- Job: trip two slotted photo sensors at the ends of a lift's travel.
- Datum: midway between two M3 threads, 8 mm apart on a level line, in the upright edge of the moving bed. "Out" is sideways, away from the lift's middle.
- The bed's edge is 10 mm high, with the threads at mid-height.
- Sensors: fixed, with beams 37 and 103 mm below the datum when the lift is at zero. Their slots are 5 mm wide, centred 1 mm in front of the edge's face. They are open toward "out" and 7.5 mm deep, and their arms end 2 mm out from the datum.
- The upper beam must be cut at +41 mm of lift, the lower at −11 mm, and neither in between.
- Technicians' hands and cables pass close by; a knock must not shift the trip points.
- 40 a year.

The beams are 66 mm apart, and the switching points are 52 mm apart in travel. One blade 14 mm high therefore serves both: its lower edge hangs 92 mm below the datum and its upper edge 78 mm. At −11 mm the lower edge reaches the lower beam, and at +41 mm the upper edge reaches the upper one.

I laser-cut it from 2 mm stainless 304. Flat on the bed's edge, the sheet runs in the middle of the slot with 1.5 mm each side. Only the blade reaches inward into the slots. The strip that carries it stays 4 mm out from the datum, 2 mm clear of the sensors' arms.

A strip that long would bend at a knock, so its outer edge is folded into a 10 mm flange over the whole length. Two 3.4 mm holes take the M3 screws, and their clearance allows a small adjustment in height.

It also lets the flag turn, and there the screws alone would fail the brief's knock. A play of 0.4 mm over the screws' 8 mm swings the blade 4 mm sideways: inward it meets the slots' floors after 1.5 mm, and outward it stays only about 2 mm in the slots and can miss the beams. Tightened to 1 N m, each screw holds about 250 N by friction; over 8 mm that is 2 N m, or 24 N at the blade, 85 mm below. So the flag is also glued to the bed's edge with slow epoxy, over the whole 10 x 19 mm where they touch, both faces roughened and degreased. The trip points are set and the screws tightened while the glue is wet, and then it is left to cure. At 15 MPa the glue holds about 9.5 N m, or 110 N at the blade. The price is that a later adjustment means warming the flag until the epoxy softens, and gluing it afresh.

The model, in CadQuery:

```python
"""Lift flag: x is up, y out and z away from the bed's edge; the brief's datum lies at (0, -14, 0)."""

import cadquery as cq

CLEARANCE = {3: 3.4, 4: 4.5, 5: 5.5, 6: 6.6, 8: 9}
SHEET_T, SHEET_R = 2, 2
BEND = SHEET_T + SHEET_R
Z_FLAG_SCREWS = [(0, -10), (0, -18)]


def flange(xs, height):
    """A right-angle bend along x, from a leg on z = 0 to a flange whose outer face is y = 0."""
    return (
        cq.Workplane("YZ", origin=(xs[0], 0, 0))
        .moveTo(-BEND, 0)
        .radiusArc((0, BEND), -BEND)
        .lineTo(0, height)
        .lineTo(-SHEET_T, height)
        .lineTo(-SHEET_T, BEND)
        .radiusArc((-BEND, SHEET_T), SHEET_R)
        .close()
        .extrude(xs[1] - xs[0])
        .edges("|Y and >Z")
        .fillet(2)
    )


plate = (
    cq.Workplane("XY")
    .polyline([(5, -BEND), (-92, -BEND), (-92, -18), (-78, -18), (-78, -10), (-16, -10), (-4, -23), (5, -23)])
    .close()
    .extrude(SHEET_T)
    .edges("|Z and (not >Y)")
    .fillet(1)
)

part = plate.union(flange((-92, 5), 10))

result = (
    part.copyWorkplane(cq.Workplane("XY", origin=(0, 0, SHEET_T)))
    .pushPoints(Z_FLAG_SCREWS)
    .hole(CLEARANCE[3], SHEET_T)  # epoxy between flag and bed keeps it from turning in this clearance
)
```
